Under a restaurant robot, this part closes the body toward the floor. The datum is the floor midway between the drive wheels, with x to the right and y to the rear. The frame's underside is at z = 22, with M4 threads at x ±106, y -45 and 25, and at x ±45, y -97 and 205. The body covers above end at z = 43; they reach from y -215 to 252 in the middle, are 432 mm wide, bulge forward to y -221 over the front castors, and need guiding in line. Drive tyres, 165 mm across and 45 wide, stand at x ±166.5 and move up to 8 mm up and 6 mm down against the frame. Castors with 50 × 22 mm wheels and 18 mm trail swivel about x ±127, y -165 and x ±140, y 168; the front pair also rocks slightly. Keep 15 mm off the floor. It meets door strips and mop water. 3,000 a year.

I make the rim as one shallow ABS pan with a 3 mm wall, moulded in one piece so that no joint opens when it scrapes a door strip. It spans z = 18 to 42.4, which leaves a 0.6 mm seam under the body covers.

The wheels decide the floor. A castor sweeps 18 + 25 mm, so its opening has 46 mm radius; the front ones are 4 mm longer for the rocking. The tyre slots are 51 × 142 mm. A tyre lowered by 6 mm is about 122 mm long where it passes the rim's floor, so it still clears.

Eight low pads meet the frame, six with round 4.5 mm holes and the rear two with slots, and the screws go in from below. Eight thin tongues rise 8 mm above the edge, behind the covers' walls, and keep the seam in line.

The slots at y 205 are 4.5 × 7 mm, long in y. They lie 302 mm behind the front pair, and ABS that scatters by 0.2 % in shrinkage shifts them by 0.6 mm, while round 4.5 mm holes on M4 screws would forgive only 0.5 mm between two pairs. The slots leave their screws 1.5 mm either way.

The part in CadQuery (millimetres):

```python
"""Bottom rim."""

import math
import cadquery as cq

Z = cq.Vector(0, 0, 1)
SIDES = (1, -1)
WALL = 3  # large covers
GAP = 0.6  # seams
LEAN = 0.03  # draft on both sides of the widest line
MID = -30  # widest line of the base, where its front and rear covers part
SEAM = -112  # widest line of the sections from z = 470 to 1085, far above the rim
FRONT = [(-20, 172, -196, MID, 2.5), (18, 203, -209, MID, 2.5), (43, 216, -215, MID, 2.5), (107, 235, -236, MID, 2.4), (170, 239, -248, MID, 2.4),
         (270, 216, -247, -42, 2.5), (372, 172, -242, -86, 2.7), (470, 164, -238, SEAM, 2.5), (760, 147, -217, SEAM, 2.4), (1010, 127, -200, SEAM, 2.25),
         (1085, 120, -194, SEAM, 2.2), (1130, 114, -183, -105, 2.2), (1172, 105, -142, -88, 2.2)]
SHOULDER = [(235, 238, -248, MID, 2.4), (256, 233, -247, MID, 2.4), (271, 218, -246, MID, 2.6), (287, 200, -245, -34, 2.8), (318, 183, -244, -52, 2.8)]
FLANK = sorted(FRONT[:5] + SHOULDER + FRONT[6:])  # sections toward the sides; they differ from the front's only above the rim
TAIL = [(-20, 226), (18, 244), (43, 252), (107, 265), (170, 270), (235, 269), (252, 265), (265, 257), (300, 232)]  # z, rear of the base
HAUNCH, HAUNCH_Z = 3, (10, 190)  # between these heights the rear gains as much in fullness, to cover its castors
LAP_TUCK = 1.4
DECK = [(246, 234, -247, MID, 268, 2.4), (265, 228, -244, MID, 262, 2.4), (280, 218, -200, MID, 252, 2.45), (291, 203, -205, MID, 238, 2.5),
        (299, 188, -230, MID, 222, 2.6), (302, 174, -230, MID, 205, 2.7)]
FOOT, FOOT_BLEND = (43, 22, 32, 36), (1.4, 1.8)  # bulge over a front castor: bearing from the front, angles before and past it, rise; its inner blend is the crisper
FOOT_Z, FOOT_H = 30, 96
RIM_Z, RIM_TOP = 18, 43
SHOULDER_Z = 264
TONGUE_W, TONGUE_T, TONGUE_L, TONGUE_PLAY = 6, 1.5, 8, 0.4  # ribs that reach across a seam and keep the next cover in line
RIM_TONGUES = (10, 72, 115, 168)
CHASSIS_T = 6
FLOOR_Z = 28
CASTORS = [(127, -165), (-127, -165), (140, 168), (-140, 168)]
CASTOR_D = 50
CASTOR_TRAIL = 18
CASTOR_ROOM = 3  # round a swivelling wheel, in the bottom rim
WHEEL_W = 45
WHEEL_OUT = 189


def both(points):
    """Each point and its mirror image across the middle."""
    return [(side * p[0], *p[1:]) for p in points for side in SIDES]


RIM_BOLTS = both([(106, -45), (106, 25), (45, -97), (45, 205)])
CLEAR = {3: 3.4, 4: 4.5, 6: 6.6}  # clearance holes; tapped holes are drawn at the thread's size


def curve(rows, key):
    """The row at key, on a smooth curve through the rows that never overshoots them."""
    k = min(max(sum(r[0] <= key for r in rows) - 1, 0), len(rows) - 2)

    def rate(i, j):
        i = min(max(i, 0), len(rows) - 2)
        return (rows[i + 1][j] - rows[i][j]) / (rows[i + 1][0] - rows[i][0])

    def slope(i, j):
        p, q = rate(i - 1, j), rate(i, j)
        return 2 * p * q / (p + q) if p * q > 0 else 0

    a, b = rows[k], rows[k + 1]
    h = b[0] - a[0]
    t = (key - a[0]) / h
    return [(1 + 2 * t) * (1 - t) ** 2 * a[j] + t * t * (3 - 2 * t) * b[j] + h * t * (1 - t) * ((1 - t) * slope(k, j) - t * slope(k + 1, j)) for j in range(1, len(a))]


def steps(first, last, count):
    return [first + (last - first) * k / count for k in range(count + 1)]


def oval(half, depth, full, turn, lean=0.0):
    """A point of a superellipse about its centre, turn degrees from the front (-y) toward +x."""
    s, c = math.sin(math.radians(turn)), math.cos(math.radians(turn))
    r = (abs(s) ** full + abs(c) ** full) ** (-1 / full)
    return (half - lean * depth * r * c) * r * s, -depth * r * c


def ease(t):
    t = min(max(t, 0), 1)
    return t * t * (3 - 2 * t)


def pushed(x, y, rise):
    return x * (1 + rise / math.hypot(x, y)), y * (1 + rise / math.hypot(x, y))


def with_feet(x, y, z):
    bearing, (at, before, past, rise), (inner, outer) = math.degrees(math.atan2(abs(x), -y)), FOOT, FOOT_BLEND
    share = max(1 - ((bearing - at) / (before if bearing < at else past)) ** 2 - (max(z - FOOT_Z, 0) / FOOT_H) ** 2.6, 0)
    return pushed(x, y, rise * share ** (inner + (outer - inner) * ease((bearing - at) / 36 + 0.5)))


def front_face(z, turn):
    share = ease((abs(turn) - 28) / 44)
    half, nose, mid, full = (a + (b - a) * share for a, b in zip(curve(FRONT, z), curve(FLANK, z)))
    x, y = with_feet(*oval(half, mid - nose, full, turn, LEAN), z)
    return cq.Vector(x, mid + y, z)


def rear_face(z, turn):
    half, _, _, full = curve(FLANK, z)
    share = ease((90 - abs(turn % 360 - 180)) / 10) * ease((z - SHOULDER[0][0]) / (SHOULDER_Z - SHOULDER[0][0]))  # zero below z = 235, so it leaves the rim alone
    full += (DECK[1][5] - full) * share + HAUNCH * ease((HAUNCH_Z[1] - z) / (HAUNCH_Z[1] - HAUNCH_Z[0])) ** 2
    x, y = oval(half - LAP_TUCK * share, curve(TAIL, z)[0] - MID, full, turn, -LEAN)
    return cq.Vector(x, MID + y, z)


def base_face(z, turn):
    return (front_face if math.cos(math.radians(turn)) > 0 else rear_face)(z, turn)


def face_normal(face, z, turn):
    return (face(z, turn + 0.2) - face(z, turn - 0.2)).cross(face(z + 0.1, turn) - face(z - 0.1, turn)).normalized()


def rim_skin(inset):
    """The solid behind the base's face, lofted through sections that lie inset from it."""
    levels, turns, wires = steps(RIM_Z, RIM_TOP + 11, 6), steps(-180, 180, 72), []
    for s in levels:
        ring = []
        for t in turns[:-1]:
            normal = face_normal(base_face, s, t) if inset else Z
            ring.append(base_face(s, t) - normal * inset)
        if s in (levels[0], levels[-1]):
            ring = [cq.Vector(p.x, p.y, s + (inset if s == levels[0] else -inset)) for p in ring]
        edge = cq.Edge.makeSpline(ring, periodic=True, parameters=list(range(len(turns))))
        wires.append(cq.Wire.assembleEdges([edge]))
    return cq.Solid.makeLoft(wires)


def block(w, h, r, plane, length, draft):
    """A rounded rectangle on a plane, run out along its normal and growing by the draft."""
    grow = length * math.tan(math.radians(draft))
    near = cq.Sketch().rect(w, h).vertices().fillet(r).reset()
    far = cq.Sketch().rect(w + 2 * grow, h + 2 * grow).vertices().fillet(r + grow).reset()
    return cq.Workplane(plane).placeSketch(near, far.moved(cq.Location(cq.Vector(0, 0, length)))).loft(ruled=True).val()


def tongue(face, z, turn, way):
    """A rib at a cover's edge, as its root, which the wall trims, and its tip, which lies behind the next cover."""
    normal = face_normal(face, z, turn)
    out = (normal - way * normal.dot(way)).normalized()
    inner = face(z, turn) - out * (WALL / normal.dot(out) + TONGUE_PLAY + TONGUE_W)
    root = block(2 * TONGUE_W + 4, TONGUE_T + 0.3, 0.6, cq.Plane(inner + out * (TONGUE_W + 1.5), out, way * -1), 32, 0.6)
    tip = block(TONGUE_W - 0.3, TONGUE_T, 0.5, cq.Plane(inner + out * (TONGUE_W / 2 - 0.3) + way * TONGUE_L, out, way * -1), TONGUE_L + 1, 0.6)
    return root, tip


def rim_openings():
    """Room for the wheels, for the castors to swivel, and for the front pair to rock."""
    sweep, rock = 2 * (CASTOR_TRAIL + CASTOR_ROOM) + CASTOR_D, 4
    castors = (
        cq.Workplane("XY")
        .pushPoints(CASTORS[2:])
        .circle(sweep / 2)
        .pushPoints(shifted(CASTORS[:2], (0, rock / 2)))
        .slot2D(sweep + rock, sweep, 90)
        .extrude(RIM_Z + 12)
    )
    wheels = (
        cq.Workplane("XY")
        .pushPoints(both([(WHEEL_OUT - WHEEL_W / 2, 0)]))
        .rect(WHEEL_W + 6, 142)
        .extrude(RIM_Z + 12)
        .edges("|Z")
        .fillet(12)
    )
    return castors.union(wheels)


def shifted(points, by):
    return [(x + by[0], y + by[1]) for x, y in points]


pads = [
    cq.Solid.makeCone(9 / 2, 9 / 2 + 2 * math.tan(math.radians(3)), 2, cq.Vector(x, y, FLOOR_Z - CHASSIS_T), cq.Vector(0, 0, -1))
    for x, y in RIM_BOLTS
]
roots, tips = zip(*[tongue(base_face, RIM_TOP - GAP, side * turn, Z) for turn in RIM_TONGUES for side in SIDES])

room = cq.Workplane(obj=rim_skin(WALL).cut(*roots, *tips, *pads).clean())

under_seam = cq.Workplane("XY").box(700, 700, RIM_TOP - GAP, centered=(True, True, False))
for tip in tips:
    under_seam = under_seam.union(tip)

bolt_holes = (
    cq.Workplane("XY", origin=(0, 0, FLOOR_Z - CHASSIS_T))
    .pushPoints(RIM_BOLTS[:-2])
    .circle(CLEAR[4] / 2)
    .pushPoints(RIM_BOLTS[-2:])  # the rear pair are slots, which take up the rim's shrinkage
    .slot2D(CLEAR[4] + 2.5, CLEAR[4], 90)
    .extrude(-10)
)

rim = (
    cq.Workplane(obj=rim_skin(0))
    .cut(rim_openings())
    .cut(room)
    .intersect(under_seam)
    .cut(bolt_holes)
)

result = rim
```
